Each motor controller on a walking frame sits in a clear box, and this is the end panel through which supply and data cables come in. It is cemented between a top and a bottom panel 102 mm apart, and fills the 31.6 mm from the back wall to the lid. The cables pass 23 mm above the back wall, within 13 mm of the middle to either side. They come with their plugs fitted, the largest 7 by 13 mm in section. The box is used indoors, and two panels are needed a year.

The neighbours fix the outline at 102 by 31.6 mm; what is left to choose is the opening. It has to pass a finished plug as well as the cables, so I make it one window and not a row of holes: 32 mm wide and 22 mm high, in the middle of the panel.

It spans 16 mm to each side, where the cables need 13, and reaches from 4.8 to 26.8 mm above the back wall, so cables at 23 mm run straight through. Strips of 4.8 mm remain above and below it, and 35 mm at each side, which keeps the cemented edges whole.

The panel is laser-cut from 3 mm clear acrylic, which leaves smooth edges. It is annealed before it is cemented, so that they do not craze. The window's corners have a 6 mm radius, because acrylic cracks from sharp ones.

CAD program (CadQuery, mm):

```python
"""Corner box port. The rear end, where supply and bus come in"""

import cadquery as cq

ACRYLIC_T = 3
PCB_T = 1.6
CORNER_BOX = (94, 108)
POST_L = 20
SPACER_L = 10
CORNER_DEEP = SPACER_L + PCB_T + POST_L
CORNER_PORT = (32, 22)
size = (CORNER_BOX[1] - 2 * ACRYLIC_T, CORNER_DEEP)
window = CORNER_PORT
t = ACRYLIC_T

port = cq.Sketch().rect(*window).vertices().fillet(6)

result = (
    cq.Workplane("XY")
    .rect(*size)
    .extrude(t)
    .cut(cq.Workplane("XY").placeSketch(port).extrude(t))
)
```
